- Job: close the underside of a drone's right outer wing panel, which carries an aileron and its servo.
- Datum: trailing edge at the panel's inboard end; distances outboard and forward.
- Panel 805 mm long; chord tapers from 245 to 156 mm with a straight trailing edge. Underside depth is 4.8% of chord, with the last 62 mm flat at 3.5°.
- The aileron occupies the trailing edge from 350 mm outboard to the end, less a gap of 1.5 mm at each of its ends. It is of ASA and is held lengthwise in its middle. Its hinge pin lies 51.8 mm forward and 4.1 mm above the chord; its round nose has a radius of 8.0 mm.
- A spar web closes the panel 62 to 65 mm forward of the trailing edge.
- A flush servo cover, 62 × 56 mm with 4 mm corners, is centred 516 mm outboard, 131 mm forward.
- Rigid foam fills the panel. Air load 2.0 kPa, skin to 70 °C.
- 100 needed yearly.

Most of this skin is a plain tapered shell; the aileron edge needs the thought. Carried back to the hinge line, the skin's inner face would stand 7.1 mm from the pin and foul the 8.0 mm nose. It therefore ends 57 mm from the trailing edge, where about 1 mm is free. That still leaves a 5 mm lip behind the spar web, covering the gap.

The material is 1 mm ASA, vacuum-formed: foam behind it carries the 2 kPa and prevents buckling, the shape has no undercut, and 100 a year justify only a simple tool. The notch and servo opening are trimmed after forming. The notch has a 1.5 mm inside corner, which a 3 mm cutter leaves and which starts no crack. A 3.5 mm corner would reach under the end of the aileron's nose: 0.6 mm would be free there when cold, and nothing at 70 °C, when the 452 mm aileron has grown 1 mm at each end. The 1.5 mm corner leaves 0.7 mm free when hot. The servo opening is 63 × 57 mm, 0.5 mm clear of the cover all round. Each end stops 0.3 mm short of the panel's length.

CAD program (FreeCAD, mm):

```python
"""Right outer bottom skin.

x runs outboard and is 650 at the panel's inboard end; y is 0 at the trailing edge and negative forward of it; z is up from the chord.
"""

import math
import FreeCAD as App
import Part
from FreeCAD import Vector

ROOT_X, BREAK_X, AILERON_X, TIP_X = 150, 650, 1000, 1455
ROOT_CHORD, TIP_CHORD = 300, 156
CREST, HEIGHT_OVER, HEIGHT_UNDER = 0.32, 0.112, 0.048  # shares of the chord
SKIN = 1
WEDGE, EDGE = 62, 0.8  # the last 62 of every section are flat; half thickness of the trailing edge
WEDGE_HALF, WEDGE_DROOP = 8, 4.5  # degrees
HINGE, SHROUD = 52, 5  # hinge line from the trailing edge; the skins end so far ahead of it
REAR = (-95, 5.5)
AILERON_ROD_X = 1186
ROD = 70


def chord(x):
    return ROOT_CHORD + (TIP_CHORD - ROOT_CHORD) * (x - ROOT_X) / (TIP_X - ROOT_X)


FOIL_POINTS = {0: 0, 0.15: 2, 0.3: 4.5, 0.45: 8, 0.6: 12.5, 0.75: 18, 0.9: 25, 1.1: 37, 1.3: 53, 1.5: 69, 1.75: 89, 2: 109}  # t: run of the spline


def foil_side(length, high, angle, wall=0):
    """One side of an aerofoil as (y, z), wall under the outside: a NACA four-digit nose, a fair curve, then the flat wedge."""
    crest, slope, side = length * (CREST - 1), math.tan(math.radians(angle)), math.copysign(1, high)

    def point(t):
        if t <= 1:
            s = 0.3 * t * t
            return Vector(-length + length * CREST * t * t, abs(high) * (2.969 * 0.3 ** 0.5 * t - 1.26 * s - 3.516 * s ** 2 + 2.843 * s ** 3 - 1.015 * s ** 4), 0)
        t, run = t - 1, -WEDGE - crest
        return Vector(crest + run * t, abs(high) + (EDGE + WEDGE * slope - abs(high)) * t * t * (3 - 2 * t) + run * slope * t * t * (1 - t), 0)

    points = []
    for t in FOIL_POINTS:
        if t == 0:
            points.append(Vector(-length + wall, 0, 0))
        else:
            along = point(t + 0.0001) - point(t - 0.0001)
            along.normalize()
            points.append(point(t) + Vector(along.y, -along.x, 0) * wall)
    edge = EDGE - wall * math.hypot(1, slope)
    return [(p.x, side * p.y) for p in points] + [(min(0, edge / slope), side * max(0, edge))]


def wing_side(x, side, wall=0):
    return foil_side(chord(x), chord(x) * (HEIGHT_OVER if side > 0 else -HEIGHT_UNDER), WEDGE_HALF + side * WEDGE_DROOP, wall)


def foil_edges(x, side):
    """The curve and the flat of one side, in the plane at x."""
    points = [Vector(x, y, z) for y, z in side]
    curve = Part.BSplineCurve()
    curve.interpolate(Points=points[:-1], Parameters=[float(run) for run in FOIL_POINTS.values()])
    return [curve.toShape(), Part.makeLine(points[-2], points[-1])]


def foil_wire(x, one, other):
    """The outline between two sides, closed at the nose and at the trailing edge."""
    curve, flat = foil_edges(x, one)
    other_curve, other_flat = foil_edges(x, other)
    tail = Vector(x, 0, 0)
    return Part.Wire([
        curve,
        flat,
        Part.makeLine(Vector(x, *one[-1]), tail),
        Part.makeLine(tail, Vector(x, *other[-1])),
        other_flat,
        other_curve,
        Part.makeLine(Vector(x, *other[0]), Vector(x, *one[0])),
    ])


AILERON_HINGE = App.Rotation(Vector(1, 0, 0), -WEDGE_DROOP).multVec(Vector(0, -HINGE, 0))  # within the wing
AILERON_SERVO = (AILERON_HINGE.y - math.sqrt(ROD ** 2 - (REAR[1] - AILERON_HINGE.z) ** 2), REAR[1])
BAY_MIDDLE = (-20, -9)
BAY_COVER = (62, 56)
END_GAP = 0.3  # a skin stops so far short of its panel's end
SKIN_END = -HINGE - SHROUD
BAY_GAP = 0.5
NOTCH_R = 1.5  # a 3.5 corner would touch the end of the aileron's nose at 70 C


def wing_skin(start, end, side):
    wires = [foil_wire(x, wing_side(x, side), wing_side(x, side, SKIN)) for x in (start + END_GAP, end - END_GAP)]
    return Part.makeLoft(wires, True, True)


def rounded_box(length, width, height, radius, corner):
    """A box with its upright edges rounded."""
    box = Part.makeBox(length, width, height, corner)
    return box.makeFillet(radius, [e for e in box.Edges if e.BoundBox.ZLength > height / 2])


def servo_bay(x, y, grow=0):
    """The cover of the servo whose pushrod lies at x and whose axis lies at y."""
    length, width = BAY_COVER[0] + 2 * grow, BAY_COVER[1] + 2 * grow
    corner = Vector(x + BAY_MIDDLE[0] - length / 2, y + BAY_MIDDLE[1] - width / 2, -40)
    return rounded_box(length, width, 40, 4 + grow, corner)


def aileron_notch():
    return rounded_box(TIP_X - AILERON_X + 20, 80, 80, NOTCH_R, Vector(AILERON_X, SKIN_END, -40))


side = -1

skin = wing_skin(BREAK_X, TIP_X, side)
skin = skin.cut(aileron_notch())
skin = skin.cut(servo_bay(AILERON_ROD_X, AILERON_SERVO[0], BAY_GAP))

result = skin.removeSplitter()
Part.show(result)
```
